Please design the floor of the hull of a tracked snow blower. x runs rearward, y from the middle, z up from the ground.

It lies on three cross tubes, 25 mm wide, at x 606, 783 and 1052, tops at z 150. The side plates' inner faces are at y ±297 and the rear wall's at x 1305. Ahead, a belt casing swings back to x 501.

On top stand a 40 mm square beam at x 861, a wall at x 1084 and a battery tray from x 1152 to 1238. Three 6.2 kg batteries are held down by M6 rods at x 1183, y ±280. A junction box needs M4 fixings at x 917 and 1003, y 0.

A fitter must reach a pin at x 585, z 327 from below. Snow will melt in here. We need 300 a year.

The floor is a wide, lightly loaded panel, so I cut it by laser from 2 mm mild steel and fold it once. The beam and tubes carry the heavy loads.

It starts at x 510, 9 mm behind the swinging casing, with a 100 mm upturned lip that stiffens the free edge.

The hand hole is 120 x 200 mm, centred on x 694. Hole and cover must fit the 152 mm between the first two cross tubes; a cover that laps 13 mm at each end is 146 mm long. Four holes round it take M6 clinch nuts, and two more take M4 nuts for the junction box.

Beam, wall and tray divide the floor into four troughs. Each gets its own pair of 20 mm drains, at x 545, 920, 1110 and 1280, so melt water has a way out on both sides of the batteries. Two 6.6 mm holes pass the battery rods.

The model, in FreeCAD:

```python
"""Hull floor."""

import math
import FreeCAD as App
import Part
from FreeCAD import Vector

SIDES = (-1, 1)  # left, right
CLEAR = {3: 3.4, 4: 4.5, 5: 5.5, 6: 6.6, 8: 9, 10: 11, 12: 13, 16: 16.5}
CLINCH = {4: (5.4, 7.9, 2), 6: (8.7, 11, 4)}  # self-clinching nuts: hole, body and its height
HULL_Y, HULL_T = 300, 3
HULL_IN = HULL_Y - HULL_T
HULL_REAR = 1307
WALL_T = 2
FLOOR_FRONT, FLOOR_LOW, FLOOR_LIP = 510, 150, 250
BELLY_X, BELLY, BELLY_LAP = 694, (120, 200), 13  # the hand hole in the floor, below and behind the lift's upper pin
BELLY_BOLTS = [(BELLY_X + e * 45, s * (BELLY[1] / 2 + BELLY_LAP)) for e in SIDES for s in SIDES]
DRAINS, DRAIN_D = [(x, s * 240) for x in (545, 920, 1110, 1280) for s in SIDES], 20  # in the well, and before and behind the batteries
BATTERY_X = 1195
ROD_Y = 280
UNIT_EAR = 8
JUNCTION = (70, 60, 36)
HULL_JUNCTION = (960, 0)


def unit_screws(centre, length):
    return [(centre[0] + s * (length / 2 + UNIT_EAR), centre[1]) for s in SIDES]


def folded(front, low, lip, rear, thickness):
    """The section of folded sheet, on the floor's left side.
    The bend has an inside radius of one thickness."""
    def point(x, z):
        return Vector(x, -HULL_IN, z)

    inner, outer = thickness, 2 * thickness
    x, z = front + outer, low + outer  # centre of the bend
    c = math.cos(math.radians(45))
    edges = [
        Part.LineSegment(point(front, lip), point(front, z)),
        Part.Arc(point(front, z), point(x - outer * c, z - outer * c), point(x, low)),
        Part.LineSegment(point(x, low), point(rear, low)),
        Part.LineSegment(point(rear, low), point(rear, low + thickness)),
        Part.LineSegment(point(rear, low + thickness), point(x, low + thickness)),
        Part.Arc(point(x, low + thickness), point(x - inner * c, z - inner * c), point(front + thickness, z)),
        Part.LineSegment(point(front + thickness, z), point(front + thickness, lip)),
        Part.LineSegment(point(front + thickness, lip), point(front, lip)),
    ]
    return Part.Face(Part.Wire([e.toShape() for e in edges]))


floor = folded(FLOOR_FRONT, FLOOR_LOW, FLOOR_LIP, HULL_REAR - WALL_T, WALL_T).extrude(Vector(0, 2 * HULL_IN, 0))

holes = [
    ([(BATTERY_X - 12, s * ROD_Y) for s in SIDES], CLEAR[6]),
    (unit_screws(HULL_JUNCTION, JUNCTION[0]), CLINCH[4][0]),
    (DRAINS, DRAIN_D),
    (BELLY_BOLTS, CLINCH[6][0]),
]
cutters = [Part.makeCylinder(d / 2, WALL_T, Vector(x, y, FLOOR_LOW)) for places, d in holes for x, y in places]

belly = Part.makeBox(BELLY[0], BELLY[1], WALL_T, Vector(BELLY_X - BELLY[0] / 2, -BELLY[1] / 2, FLOOR_LOW))
belly = belly.makeFillet(20, [e for e in belly.Edges if abs(e.Length - WALL_T) < 1e-6])
cutters.append(belly)

result = floor.cut(cutters)
Part.show(result)
```
